- The shoe of a toy robot's leg, between the ankle barrel and a separate sole.
- Datum: the barrel's axis x, its middle at the origin; toe toward −y, z up.
- Barrel: radius 22, x ±17.5, rounded ends. Its middle band, x ±6.5, turns ±15° against the shoe; the ends are fixed to it.
- Two tabs under the barrel: out to x = ±13.7, y ±7.5, ending at z = −31. Screw holes at x = ±10.2, y = 0.
- Sole: rim at z = −38, 57 wide, from y = −57 to 21. A lip 1.5 high stands 1.85 inside the rim. Screw columns end at z = −32.8, at (±10.2, 0) and (±13, −36); screws are 2.6 × 12 from below.
- The pelvis hangs behind: its underside is at z = −15.5 from y = 21 and slopes to z = −25 at y = 32. Stay clear of it through the swing.
- Load: 50 N upward at the toe.
- Yearly need: 120,000.

The toe load tries to lever the shoe off the two tabs. About the tabs' front edge, the screws pull with 50 × (57 − 7.5) / 7.5 = 330 N, or 165 N each. A close pocket round both tabs, with 0.15 mm a side, shares that. Its floor is 1.8 mm thick and is clamped between tabs and sole, so the same two screws hold all three pieces.

I mould the shoe in ABS as an open shell 1.6 mm thick. Everything draws up or down, so the mould needs no slides. The tongue ends 2.5 mm above the barrel's axis, where a round saddle would curve back by 0.14 mm over the steel that shapes it. So from the height of the axis that face rises straight, leaning 1° toward the toe. The sole's lip fits inside the wall with 0.25 mm to spare.

A saddle leaves 0.3 mm round the barrel, and 0.5 at the tongue's tip, enough for the band to turn and too little for a finger. A tongue rises in front of the barrel, and the heel stays low to pass under the pelvis. Two bosses near the toe take the front screws, so the sole can't gape there.

The model, in FreeCAD:

```python
"""Foot."""

import math
import FreeCAD as App
import Part
from FreeCAD import Vector

X = Vector(1, 0, 0)
Z = Vector(0, 0, 1)
LEFT, RIGHT = 1, -1
WALL = 2.0
LIMB_WALL = 1.6
DRAFT, RIB_DRAFT, FIT_DRAFT = 1.0, 0.8, 0.6
PLAY = 0.15  # a side, in journals and seats
GAP = 0.3  # between shells that pass each other
LINE_WIDE = 0.5
LINE_DEEP = 0.2
LEAD_IN = 0.4
PILOT_D = 2.15
CLEAR_D = 2.9
BOSS_D = 5.5
WELL_FLOOR = 1.8
BARREL_R, BARREL_HALF, BAND_HALF = 22.0, 17.5, 6.5
CHEEK_FROM = BAND_HALF + 0.2
TAB_X = 10.2
TAB_HALF = 7.5
TAB_END = -31.0
SOLE_TOP = -38.0
SOLE_SEAT = TAB_END - WELL_FLOOR
SOLE_SCREWS = [(TAB_X, 0), (-TAB_X, 0), (13, -36), (-13, -36)]
FOOT_ROWS = [(SOLE_TOP, -28.5, 28.5, -57, 21, 0.74), (-29, -28, 28, -56, 20.5, 0.74), (-21, -25.5, 25.5, -52, 16, 0.72),
             (-14, -20, 20, -45, 4, 0.68), (-10, -11, 11, -35, -14, 0.62)]
TONGUE_ROWS = [(-23, -21, 21, -43, 0, 0.9), (2.5, -14.5, 14.5, -26.5, -8, 0.95)]
FOOT_FACET = (-27.0, 28.0, 16.0, -19.0)  # height and width of its crease, width at the top, its front end
TOE_SEAM = (-29.0, 18.0)  # the line down each side behind the toe cap: its y, and the x from which it runs outward


def slope(degrees):
    return math.tan(math.radians(degrees))


def rod(at, way, long, d, draft=0.0):
    """A cylinder of diameter d at its start; with draft it widens along the way."""
    if draft:
        return Part.makeCone(d / 2, d / 2 + long * slope(draft), long, at, way)
    return Part.makeCylinder(d / 2, long, at, way)


def slab(xs, ys, zs, draft=0.0):
    """A box; with draft, it has these sizes at the bottom and widens upward."""
    (x0, x1), (y0, y1), (z0, z1) = [sorted(span) for span in (xs, ys, zs)]
    if not draft:
        return Part.makeBox(x1 - x0, y1 - y0, z1 - z0, Vector(x0, y0, z0))
    ends = []
    for z, more in ((z0, 0), (z1, (z1 - z0) * slope(draft))):
        corners = [Vector(x0 - more, y0 - more, z), Vector(x1 + more, y0 - more, z),
                   Vector(x1 + more, y1 + more, z), Vector(x0 - more, y1 + more, z)]
        ends.append(Part.makePolygon(corners + corners[:1]))
    return Part.makeLoft(ends, True, True)


def about(middle, size):
    return middle - size / 2, middle + size / 2


def outline(points):
    """A polygon; a third number on a point rounds that corner."""
    corners = [Vector(p[0], p[1], 0) for p in points]
    path = []
    for i, p in enumerate(points):
        c = corners[i]
        if len(p) > 2:
            a = (corners[i - 1] - c).normalize()
            b = (corners[(i + 1) % len(corners)] - c).normalize()
            half = a.getAngle(b) / 2
            reach = p[2] / math.tan(half)
            middle = c + (a + b).normalize() * (p[2] / math.sin(half) - p[2])
            path.append((c + a * reach, middle, c + b * reach))
        else:
            path.append((c,))
    edges = []
    for i, stop in enumerate(path):
        if len(stop) == 3:
            edges.append(Part.Arc(*stop).toShape())
        edges.append(Part.LineSegment(stop[-1], path[(i + 1) % len(path)][0]).toShape())
    return Part.Face(Part.Wire(edges))


def oval(z, x0, x1, y0, y1, full):
    """A section between ellipse and rectangle."""
    x, y = (x0 + x1) / 2, (y0 + y1) / 2
    edges = []
    for a, b in ((x0, y0), (x1, y0), (x1, y1), (x0, y1)):
        curve = Part.BezierCurve()
        curve.setPoles([Vector(a, y, z), Vector(a, y + full * (b - y), z), Vector(x + full * (a - x), b, z), Vector(x, b, z)])
        edges.append(curve.toShape())
    return Part.Wire(edges)


def even(rows, count):
    """Rows at even steps, on curves that pass through the given ones and never overshoot them."""
    steps = [math.hypot(b[0] - a[0], max(abs(v - u) for u, v in zip(a[1:5], b[1:5]))) for a, b in zip(rows, rows[1:])]
    rates = [[(v - u) / h for u, v in zip(a, b)] for a, b, h in zip(rows, rows[1:], steps)]
    slopes = [rates[0], *([2 * p * q / (p + q) if p * q > 0 else 0 for p, q in zip(a, b)] for a, b in zip(rates, rates[1:])), rates[-1]]
    out = []
    for i in range(count):
        s, k = i * sum(steps) / (count - 1), 0
        while k < len(steps) - 1 and s > steps[k]:
            s, k = s - steps[k], k + 1
        t, h = s / steps[k], steps[k]
        out.append([(1 + 2 * t) * (1 - t) ** 2 * a + t * (1 - t) ** 2 * h * p + t * t * (3 - 2 * t) * b + t * t * (t - 1) * h * q
                    for a, b, p, q in zip(rows[k], rows[k + 1], slopes[k], slopes[k + 1])])
    return out


def inset(rows, wall, closed):
    """The rows that lie a wall's thickness inside the given ones; closed says which of the two ends have a wall too."""
    out = []
    for k, row in enumerate(rows):
        a, b = rows[max(k - 1, 0)], rows[min(k + 1, len(rows) - 1)]
        falls = [(b[i] - a[i]) / (b[0] - a[0]) * (1 if i % 2 else -1) for i in range(1, 5)]
        mean = sum(falls) / 4
        shift = -closed[0] if k == 0 else closed[1] if k == len(rows) - 1 else mean / math.hypot(1, mean)
        moves = [wall * (math.hypot(1, f) - f * shift) for f in falls]
        out.append((row[0] - wall * shift, row[1] + moves[0], row[2] - moves[1], row[3] + moves[2], row[4] - moves[3], row[5]))
    return out


def body(rows, wall=0.0, closed=(0, 1), sections=16):
    """A smooth solid through the rows; with a wall, the room inside it."""
    rows = even(rows, sections) if len(rows) > 2 else rows
    rows = inset(rows, wall, closed) if wall else rows
    return Part.makeLoft([oval(*row) for row in rows], True, False, False, 8)


def boss(at, way, long=45.0):
    """A screw boss from its tip to the wall."""
    return rod(at, way, long, BOSS_D, RIB_DRAFT)


def pilot(at, way, deep, d=PILOT_D):
    """A thread-forming screw's hole, with its lead-in."""
    lead = Part.makeCone(d / 2 + LEAD_IN, d / 2, LEAD_IN, at, way)
    hole = Part.makeCone(d / 2, d / 2 - deep * slope(RIB_DRAFT), deep - LEAD_IN, at + way * LEAD_IN, way)
    return lead.fuse(hole)


def foot_facet(side, wall):
    """The flat that is pared off the shoe's shoulder beside the barrel."""
    z, wide, narrow, front = FOOT_FACET
    rise = wide - narrow

    def section(y, more):
        points = [Vector(side * (x + more), y, h - 1.4 * wall) for x, h in
                  ((wide + 4, z - 4), (narrow, z + rise), (narrow - 4, z + rise + 22), (wide + 4, z + rise + 22))]
        return Part.makePolygon(points + points[:1])

    return Part.makeLoft([section(front - 26 - wall, 12), section(front - wall, 0), section(40, 0)], True, True)


def barrel(more):
    """The leg's barrel, with so much room round it. From the axis up, the room rises straight with draft, so that the tongue leaves the mould."""
    r, end = BARREL_R + more, BARREL_HALF + more
    half = [(end, -(r - 6 - 0.6 * more), 3 + more), (end - 5.5 - 0.6 * more, -r, 7 + more)]
    front = outline([(end, 0), *half, *((-p[0], p[1], p[2]) for p in reversed(half)), (-end, 0)])
    return [front.revolve(Vector(0, 0, 0), X, 180), front.extrude(Vector(0, -slope(DRAFT), 1) * r)]


def shoe(wall):
    part = body(FOOT_ROWS, wall, sections=32)
    part = part.cut([foot_facet(side, wall) for side in (LEFT, RIGHT)])
    part = part.fuse(body(TONGUE_ROWS, wall))
    return part.cut(barrel(GAP + wall)).removeSplitter()


pocket = 2 * TAB_X - CHEEK_FROM + PLAY
room = shoe(LIMB_WALL)
room = room.cut(slab(about(0, 2 * (pocket + LIMB_WALL)), about(0, 2 * (TAB_HALF + PLAY + LIMB_WALL)), (SOLE_SEAT, 0), FIT_DRAFT))
room = room.cut([boss(Vector(x, y, SOLE_SEAT), Z) for x, y in SOLE_SCREWS[2:]])

y, x = TOE_SEAM
part = shoe(0)
core = body(FOOT_ROWS, LINE_DEEP, sections=32)
tongue = body(TONGUE_ROWS)
for s in (1, -1):
    line = slab((s * x, s * 40), about(y, LINE_WIDE), (SOLE_TOP - 1, 0))
    part = part.cut(line.cut(core).cut(tongue))
part = part.cut(room)
part = part.cut(slab(about(0, 2 * pocket), about(0, 2 * (TAB_HALF + PLAY)), (TAB_END, 0), FIT_DRAFT))
part = part.cut([rod(Vector(x, y, SOLE_SEAT), Z, 2 * WALL, CLEAR_D) for x, y in SOLE_SCREWS[:2]])
part = part.cut([pilot(Vector(x, y, SOLE_SEAT), Z, 18) for x, y in SOLE_SCREWS[2:]])

result = part
Part.show(result)
```
